This rib stands 270 mm out from the root of the drone's wing and holds the section's shape. Measure x aft from the wing joint. The chord there is 219 mm, ending at x 150, and the section is 25.7 mm thick at most; skin and glue take 0.7 mm on each face.

A backing strip fills the first 6 mm of the nose, and the rear spar's front face is at x 90.5. The main spar crosses at x 8.5: a 3 mm web, slotted from above to mid-height, with 10 by 0.8 mm caps against both skins. Five 1.5 mm webs, slotted likewise, cross at x −37.5, −14.5, 35, 55 and 76. A servo lead 3.3 mm wide passes at x 45. At 5 g the rib gathers about 33 N of lift. One per wing, 120 a year.

Six plates cross this rib, so I make it an egg-crate piece: 2 mm plywood, laser cut, with slots from below to mid-height that drop over the plates' own slots. Each is 0.3 mm wider than its plate, 1.8 mm for the webs and 3.3 mm for the spar, which leaves room for glue.

The outline runs from x −62, behind the nose strip, to the rear spar at 90.5. Notches 10.4 mm wide at top and bottom clear the spar caps.

Six holes of 8 to 16 mm lighten it, each sized to leave at least 3.5 mm at the skins. The 9 mm one at x 45 also passes the servo lead. Stress is low: half the lift, 16.5 N, on about 15 mm² left above the rearmost web's slot is 1.1 MPa. The rib is flat, so turned over it fits the other wing.

The part in build123d (millimetres):

```python
"""Inner rib."""

import math
from build123d import *

SKIN = 0.5
BOND = 0.1
WING_BOND = 0.18
THICK_PLY = 3
THIN_PLY = 2
WEB_PLY = 1.5
PANEL = 1090
ROOT_CHORD = 221
WING_TAIL = 150
TIP_RAKE = 10
CREST, EDGE = 0.32, 0.55  # thickest at this share of the chord; half the trailing edge
UPPER = (0.132, 0.34)
LOWER = (0.073, 0.47)
AILERON_SPAN = (406.5, 930)
FLAP_HORN_Y = 177
AILERON_HORN_Y = 420
SPAR_SWEEP, SPAR_SPAN, CAP, REAR_SPAR_X = 1.8, (119, 931.3), (10, 0.8), 91.5
RIBS, TIP_RIB_Y, SLOT_PLAY = (270, 480, 660, 830), 932, 0.15  # ribs and webs are halved into each other
NOSE_STRIP = 5
WEB_ROOT = 19
FORE_WEB_X = 35
AFT_WEB_X = 55
BAY_ENDS = (-42, 10)
WEB_BAYS = {"Root": (WEB_ROOT, FLAP_HORN_Y + BAY_ENDS[0]), "Mid": (FLAP_HORN_Y + BAY_ENDS[1], AILERON_HORN_Y + BAY_ENDS[0])}
WEBS = {"Nose web": (-46, SPAR_SWEEP, WEB_ROOT, 745), "Front web": (-23, SPAR_SWEEP, WEB_ROOT, 885), "Rear web": (76, 0, WEB_ROOT, 1045),
        **{f"{bay} {name} web": (x, 0, *ends) for bay, ends in WEB_BAYS.items() for name, x in (("fore", FORE_WEB_X), ("aft", AFT_WEB_X))},
        "Outer fore web": (FORE_WEB_X, 0, AILERON_HORN_Y + BAY_ENDS[1], 668), "Outer aft web": (AFT_WEB_X, 0, AILERON_HORN_Y + BAY_ENDS[1], 1015), "Tip web": (104, 0, TIP_RIB_Y - 1, 1070)}
WEB_EDGE = 3.5


def area(x0, x1, y0, y1):
    return Face(Wire.make_polygon([(x0, y0), (x1, y0), (x1, y1), (x0, y1)]))


def plate(sketch, thickness):
    """Sheet of that outline, with its middle plane at Z = 0."""
    with BuildPart() as sheet:
        extrude(Pos(Z=-thickness / 2) * sketch, thickness, dir=(0, 0, 1))
    return sheet.part


def steps(first, last, count):
    return [first + (last - first) * k / count for k in range(count + 1)]


def rise(ahead, chord, flank):
    """Height of a skin over the chord, that far ahead of the trailing edge: a flat wedge, a curve up to the crest, an elliptic nose."""
    slope, share = flank
    rear = (1 - CREST) * chord
    if ahead > rear:
        return rise(rear, chord, flank) * math.sqrt(1 - ((ahead - rear) / (chord - rear)) ** 2)
    return EDGE + slope * (ahead - max(ahead - rear * (1 - share), 0) ** 2 / (2 * share * rear))


def aerofoil(tail, chord, flanks, inset=0):
    rear, sides = (1 - CREST) * chord, []
    for sign, flank in zip((1, -1), flanks):
        high = rise(rear, chord, flank) - inset
        nose = [(tail - rear - (chord - rear - inset) * math.cos(a), sign * high * math.sin(a)) for a in steps(0, math.pi / 2, 8)]
        back = [(tail - s + (0 if s else abs(inset)), sign * max(rise(s, chord, flank) - inset, 0.15)) for s in steps(0, rear, 10)[:-1]]
        sides.append(nose + back[::-1])
    points = sides[0][::-1] + sides[1][1:]
    return Face(Wire([Edge.make_spline(points, parameters=list(range(len(points)))), Edge.make_line(points[-1], points[0])]))


def wing_chord(y):
    return ROOT_CHORD * (1 - (max(y, 0) / (PANEL + 3)) ** 2.6) ** 0.4


def wing_tail(y):
    return WING_TAIL + TIP_RAKE * (max(y - AILERON_SPAN[1], 0) / (PANEL - AILERON_SPAN[1])) ** 2


def wing_section(y, inset=0):
    return aerofoil(wing_tail(y), wing_chord(y), (UPPER, LOWER), inset)


def wing_z(x, y, side, inset=0):
    """Height of the upper (1) or lower (-1) skin."""
    chord, ahead, flank = wing_chord(y), wing_tail(y) - x, UPPER if side > 0 else LOWER
    rear = (1 - CREST) * chord
    return side * (rise(min(ahead, rear), chord, flank) - inset) * math.sqrt(1 - (max(ahead - rear, 0) / (chord - rear - inset)) ** 2)


LINING = SKIN + WING_BOND


def spar_x(y):
    return y * math.tan(math.radians(SPAR_SWEEP))


def cap_z(y, side, under=0):
    """Height of a spar cap's outer face, or that far under it."""
    return side * (min(abs(wing_z(spar_x(y) + dx, y, side, LINING)) for dx in (-CAP[0] / 2, CAP[0] / 2)) - under)


def web_x(name, y):
    x, sweep, _, _ = WEBS[name]
    return x + y * math.tan(math.radians(sweep))


def between_skins(x, y, width, bond=WING_BOND):
    """The lowest and highest that a plate of that width may reach."""
    return [side * min(abs(wing_z(x + dx, y, side, SKIN + bond)) for dx in (-width / 2, width / 2)) for side in (-1, 1)]


def halving(at, thickness, level, way):
    """The slot for a plate that crosses there, open upward (1) or downward (-1)."""
    return area(at - thickness / 2 - SLOT_PLAY, at + thickness / 2 + SLOT_PLAY, *sorted((level - way * BOND / 2, way * 20)))


def mid_height(x, y):
    return sum(between_skins(x, y, 0)) / 2


y = RIBS[0]
tail = REAR_SPAR_X - THIN_PLY / 2

x, nose, notch = spar_x(y), WING_TAIL - wing_chord(y) + NOSE_STRIP + 2, CAP[0] / 2 + 0.2
webs = [web_x(name, y) for name, (_, _, y0, y1) in WEBS.items() if y0 < y < y1]
lines = sorted([nose, x, *webs, tail])
with BuildSketch() as outline:
    add(wing_section(y + THIN_PLY / 2, LINING + 0.04) & area(nose, tail, -20, 20))
    add([halving(at, WEB_PLY, mid_height(at, y), -1) for at in webs], mode=Mode.SUBTRACT)
    if y < SPAR_SPAN[1]:
        add([area(x - notch, x + notch, *sorted((cap_z(y, side, CAP[1] + 0.1), side * 20))) for side in (-1, 1)], mode=Mode.SUBTRACT)
        add(halving(x, THICK_PLY, mid_height(x, y), -1), mode=Mode.SUBTRACT)
    for front, back in zip(lines, lines[1:]):  # the aileron's lead runs through one of these holes
        low, high = between_skins((front + back) / 2, y, 6)
        if (d := math.floor(min(high - low - 2 * WEB_EDGE, back - front - 3 * WEB_EDGE))) > 5:
            with Locations(((front + back) / 2, (low + high) / 2)):
                Circle(d / 2, mode=Mode.SUBTRACT)

result = plate(outline.sketch, THIN_PLY)
```
